- Sits under a plastic hull deck and receives the four M10 bolts that hold down one foot of the boat's frame.
- Bolts at ±55 mm fore and aft and ±42 mm across, from the plate's centre. Each passes a metal spacer of 20 mm diameter that stands on the plate.
- Below it, a web 4 mm thick and 220 mm wide runs across the hull and is welded to the underside. Its faces lie 4.5 and 8.5 mm aft of centre. It leads the load into a bulkhead.
- Worst load: 224 N m of roll about the fore-and-aft axis.
- The bolts are undone from above when a hull is changed, with no hand underneath.
- Damp, salty air inside the hull. 16 a year.

Nobody can hold a nut below, so the plate itself is tapped M10. At 12 mm thick it gives 1.2 diameters of thread.

Bending sets the same thickness. The roll puts 224 N m / 0.084 m / 2 = 1,330 N on each bolt. The forward bolts stand 59.5 mm from the web, so each bends its half of the plate with 79 N m: 55 MPa in 60 × 12 mm. At 8 mm it would be 124 MPa, above the roughly 105 MPa that 6061 keeps beside a weld.

The outline is 150 × 120 mm, which leaves 18 mm or more from bolt centre to edge. Two windows of 42 × 50 mm take out 0.13 kg. They leave a 44 mm strip across the middle for the web's weld, and 35 mm along each edge for the bolts.

It is laser-cut, tapped in a jig, and anodised after welding.

The part in CadQuery (millimetres):

```python
"""Backing plate."""

import cadquery as cq

FOOT_L = 150
FOOT_W = 120
BACKING_T = 12
FOOT_BOLTS = [(x, y) for x in (-55, 55) for y in (-42, 42)]

bolt_hole = 10

windows = (
    cq.Workplane("XY")
    .rarray(86, 1, 2, 1)
    .rect(42, 50)
    .extrude(BACKING_T)
    .edges("|Z")
    .fillet(12)
)

plate = (
    cq.Workplane("XY")
    .rect(FOOT_L, FOOT_W)
    .extrude(BACKING_T)
    .edges("|Z")
    .fillet(10)
    .faces(">Z")
    .workplane(origin=(0, 0, BACKING_T))
    .pushPoints(FOOT_BOLTS)
    .hole(bolt_hole)
    .cut(windows)
)

result = plate
```
